Pupils need to plug servos and sensors into a bare controller without soldering. This board plugs on top of it and offers the connections. The origin is the controller's corner at its USB end; the controller is 68.6 x 53.3 mm.

- Controller sockets, 2.54 mm pitch: eight ways from (23.88, 50.8) and from (45.72, 50.8); six from (33.02, 2.54) and from (50.8, 2.54). Pins are 0.64 mm square.
- The board sits 11 mm above the controller. The USB and power sockets are 11 mm high and reach x = 9.7 mm.
- Servos have three-way plugs in the order ground, supply, signal. Sensors use single-wire sockets on up to six analogue inputs.
- A separate servo supply enters by a two-pole screw terminal, 5 mm pitch, 7.6 x 10 mm, with a removable link to the controller's 5 V.
- It may overhang the y = 0 edge by 5 mm.
- 3,000 a year, indoors.

The tall sockets decide the outline. They fill the whole 11 mm gap, so the board starts at x = 12.6 mm, 2.9 mm beyond them, and runs to the controller's far end: 56 x 57 mm of 1.6 mm FR4.

A servo plug needs its three pins in line, so the pins stand in three parallel rows: ground, supply, signal. Two blocks of eight columns serve the digital side, and one of six the analogue inputs. All pin holes are 1 mm, since a 0.64 mm square pin is 0.9 mm across its corners.

The terminal's two 1.3 mm holes are near the USB end, so that its wires enter from the board's edge, with the link's two holes beside them. The terminal is 10 mm long, and its body reaches y = -3.3 mm. The board therefore overhangs the controller by 3.7 mm to carry it.

One 3.2 mm hole repeats the controller's at (15.24, 50.8).

The model, in FreeCAD:

```python
"""Shield."""

import FreeCAD as App
import Part
from FreeCAD import Vector

M3_HOLE = 3.2
PCB_T = 1.6
PCB_R = 1
PITCH = 2.54
PIN_HOLE = 1
CONTROLLER_L = 68.6
CONTROLLER_W = 53.3
SHIELD_L, SHIELD_W = 56, 57
SHIELD_AT = (CONTROLLER_L - SHIELD_L / 2, CONTROLLER_W - SHIELD_W / 2)
MOUNTS = [(13.97, 2.54), (15.24, 50.8), (66.04, 7.62), (66.04, 35.56)]
STACK = [((23.88, 50.8), 8), ((45.72, 50.8), 8), ((33.02, 2.54), 6), ((50.8, 2.54), 6)]
DIGITAL_X, DIGITAL_Y, ANALOG_X, ANALOG_Y, LINK_AT = (20, 45.5), 35.3, 29.3, 20.5, (20, 9)
DIGITAL = [((x, DIGITAL_Y - i * PITCH), 8) for x in DIGITAL_X for i in range(3)]
ANALOG = [((ANALOG_X, ANALOG_Y - i * PITCH), 6) for i in range(3)]
UPPER = [*DIGITAL, *ANALOG, (LINK_AT, 2)]
TERMINALS, TERMINAL_HOLE = [(19.3, 4.2), (19.3, -0.8)], 1.3  # 5.0 pitch


def pins_of(*rows):
    return [(x + i * PITCH, y) for (x, y), ways in rows for i in range(ways)]


def bare_board(centre, length, width, *holes):
    corner = Vector(centre[0] - length / 2, centre[1] - width / 2, 0)
    board = Part.makeBox(length, width, PCB_T, corner)
    upright = [e for e in board.Edges if e.BoundBox.ZLength > PCB_T / 2]
    board = board.makeFillet(PCB_R, upright)
    drills = [
        Part.makeCylinder(d / 2, PCB_T + 2, Vector(x, y, -1))
        for d, places in holes
        for x, y in places
    ]
    return board.cut(drills)


result = bare_board(
    SHIELD_AT,
    SHIELD_L,
    SHIELD_W,
    (M3_HOLE, MOUNTS[1:2]),
    (PIN_HOLE, pins_of(*STACK, *UPPER)),
    (TERMINAL_HOLE, TERMINALS),
)
Part.show(result)
```
